- Links the piston of a knee damper to the eye on the knee's crank.
- Datum: the piston's upper face. The eye's lower face is 73 mm above it.
- Piston and eye are aluminium, each with an M6 × 1 hole threaded 10.5 mm deep.
- Between them the rod slides through a lined bush, a U-cup seal and a wiper, all for a 10 mm rod.
- Stroke 45.6 mm, at up to about 0.2 m/s.
- Push: 5.1 kN in hard braking, 7.4 kN at most.
- Oil on one side of the seal, rain and dust on the other.
- 30 rods a year.

The seal decides the surface: a scratch or a rust pit would leak oil. I turn the rod from stainless 420, harden it, grind it to 9.97 mm and polish it.

Pushing is the main load. 7.4 kN on the shank is 95 MPa. At each end a square shoulder passes it on, so the threads don't have to. The shoulder's ring, from 6 to 8.97 mm, has 35 mm² and presses the aluminium with about 213 MPa, well below the yield of a strong alloy.

An M6 stud 9 mm long stands at each end and stays clear of the bottom of its hole. Beside the shoulder it is undercut to 4.6 mm over 2 mm, so the thread runs out and the shoulder seats fully. The undercut's corners have a 0.5 mm radius. Slim tapers, 1 mm long, lead the shank into bush and seals without cutting their lips.

The part in build123d (millimetres):

```python
"""Piston rod."""

import math
from build123d import *

ROD_D = 10
ROD_SHANK = 73
STUD_D = 6
STUD_L = 9


def blend(*corners):
    """An outline through corners (x, y, radius)."""
    area = sum(a[0] * b[1] - b[0] * a[1] for a, b in zip(corners, corners[1:] + corners[:1]))
    corners = corners if area > 0 else corners[::-1]
    edges, ends = [], []
    for before, (x, y, r), after in zip(corners[-1:] + corners[:-1], corners, corners[1:] + corners[:1]):
        here = Vector(x, y)
        u, v = (Vector(*before[:2]) - here).normalized(), (Vector(*after[:2]) - here).normalized()
        half = math.acos(max(-1, min(1, u.dot(v)))) / 2
        ends.append((here + u * (r / math.tan(half)), here + (u + v).normalized() * (r / math.sin(half) - r) if r else None, here + v * (r / math.tan(half))))
    for (a, top, b), (c, _, _) in zip(ends, ends[1:] + ends[:1]):
        edges += [Edge.make_three_point_arc(a, top, b)] if top else []
        edges += [Edge.make_line(b, c)] if (c - b).length > 1e-6 else []
    return Face(Wire(edges))


def half_section(outside, inside=()):
    """Half of a round piece's section, from lists of (diameter, z) that both run upward."""
    inside = inside or ((0, outside[0][1]), (0, outside[-1][1]))
    return Plane.XZ * blend(*((d / 2, z, 0) for d, z in (*outside, *inside[::-1])))


def waist(groove, r):
    """Cuts a groove with round corners."""
    d, z0, z1 = groove
    add(Solid.revolve(Plane.XZ * blend((d / 2, z0, r), (40, z0, 0), (40, z1, 0), (d / 2, z1, r)), 360, Axis.Z), mode=Mode.SUBTRACT)


STUD_CORE = STUD_D - 1.4
ROD = ((STUD_CORE, -STUD_L), (STUD_D, 0.7 - STUD_L), (STUD_D, 0), (ROD_D - 1.03, 0), (ROD_D - 0.03, 1), (ROD_D - 0.03, ROD_SHANK - 1), (ROD_D - 1.03, ROD_SHANK), (STUD_D, ROD_SHANK),
       (STUD_D, ROD_SHANK + STUD_L - 0.7), (STUD_CORE, ROD_SHANK + STUD_L))
ROD_RELIEFS, RELIEF_R = ((STUD_CORE, -2, 0), (STUD_CORE, ROD_SHANK, ROD_SHANK + 2)), 0.5

with BuildPart() as part:
    revolve(half_section(ROD))
    for relief in ROD_RELIEFS:
        waist(relief, RELIEF_R)

result = part.part
```
